This part joins a centrifuge's tube dish to its spindle, inside a vacuum chamber. Users lift the rotor off for cleaning and stand it on a bench. Heights are from the dish's underside.

- Dish: 3 mm sheet, 54 mm centre hole, four M4 screws on a 68 mm circle
- Spindle: cone at 20° to the axis, 14.6 mm across at +10.5 mm and 11 mm at +15.4 mm; then a 10.96 mm pilot up to +22 mm
- Hand nut: 24 mm foot, clamps down at +25 mm, tightened to at least 1 N m on an M10 thread
- Bearing post below: 43 mm across, top at +9 mm, flange at −20 mm; keep spills off its open top
- Screw heads on that flange reach −16 mm and leave 85 mm free between them
- 2,000 rpm; drive torque at most about 1 N m
- Vapour of water and ethanol, up to 80 °C
- 300 a year

The rotor must centre itself, carry 1 N m and still lift off by hand. A matching 20° cone does this without a key, at any angle. A nut at 1 N m clamps with about 1 / (0.2 × 0.01) = 500 N. With friction of 0.15 the cone then holds 500 × 0.15 × 0.0064 / sin 20° = 1.4 N m. At 20° it is too steep to jam.

The 11 mm bore above the cone guides the hub down the pilot.

Below, a skirt of 46 mm bore drops over the bearing post with 1.5 mm of air all round, and ends 2 mm above the flange. Spills from above run down outside it. Its 79 mm foot passes 3 mm inside the screw heads and is what the rotor stands on.

The dish rests on the shoulder above this foot, centred by a 53.9 mm spigot. The M4 threads are blind, 9 mm deep.

I turn it from 6061-T6 and anodise it against the vapour.

The model, in FreeCAD:

```python
"""Rotor hub. The dish's underside, the brief's zero, is at z = 117 here."""

from math import cos, radians, sin, tan

import FreeCAD as App
import Part
from FreeCAD import Vector

HUB_FOOT, SEAT_Z, HUB_TOP, SEAT_R, SEAT_ANGLE, PILOT_R = 99, 127.5, 142, 7.3, 20, 5.5
DISH_Z = 120
DISH_T = 3
HUB_R = 27
PITCH = {3: 0.5, 4: 0.7, 5: 0.8, 6: 1, 10: 1.5}
DOWN = Vector(0, 0, -1)


def polar(r, angle):
    return r * cos(radians(angle)), r * sin(radians(angle))


def ring_of(r, count, start=0):
    return [polar(r, start + 360 * i / count) for i in range(count)]


def on_seat(r):
    """A point of the cone that centres and drives the rotor."""
    return r, SEAT_Z + (SEAT_R - r) / tan(radians(SEAT_ANGLE))


DISH_SCREWS = ring_of(34, 4, 45)
HUB_OUT = [(16, HUB_TOP), (HUB_R - 0.05, 135), (HUB_R - 0.05, DISH_Z - DISH_T), (39.5, DISH_Z - DISH_T), (39.5, HUB_FOOT)]
HUB_IN = [(23, HUB_FOOT), (23, SEAT_Z), on_seat(SEAT_R), on_seat(PILOT_R), (PILOT_R, HUB_TOP)]


def turned(profile):
    points = [Vector(r, 0, z) for r, z in profile]
    face = Part.Face(Part.makePolygon(points + points[:1]))
    return face.revolve(Vector(0, 0, 0), Vector(0, 0, 1), 360)


def tapped(d, depth):
    """The room of a blind tapped hole, which is drilled two pitches deeper."""
    thread = Part.makeCylinder(d / 2, depth, Vector(0, 0, 0), DOWN)
    drill = Part.makeCylinder((d - PITCH[d]) / 2, depth + 2 * PITCH[d], Vector(0, 0, 0), DOWN)
    return thread.fuse(drill).removeSplitter()


part = turned(HUB_OUT + HUB_IN)
screw_hole = tapped(4, 9)
part = part.cut([screw_hole.translated(Vector(x, y, DISH_Z - DISH_T)) for x, y in DISH_SCREWS])

result = part.removeSplitter()
Part.show(result)
```
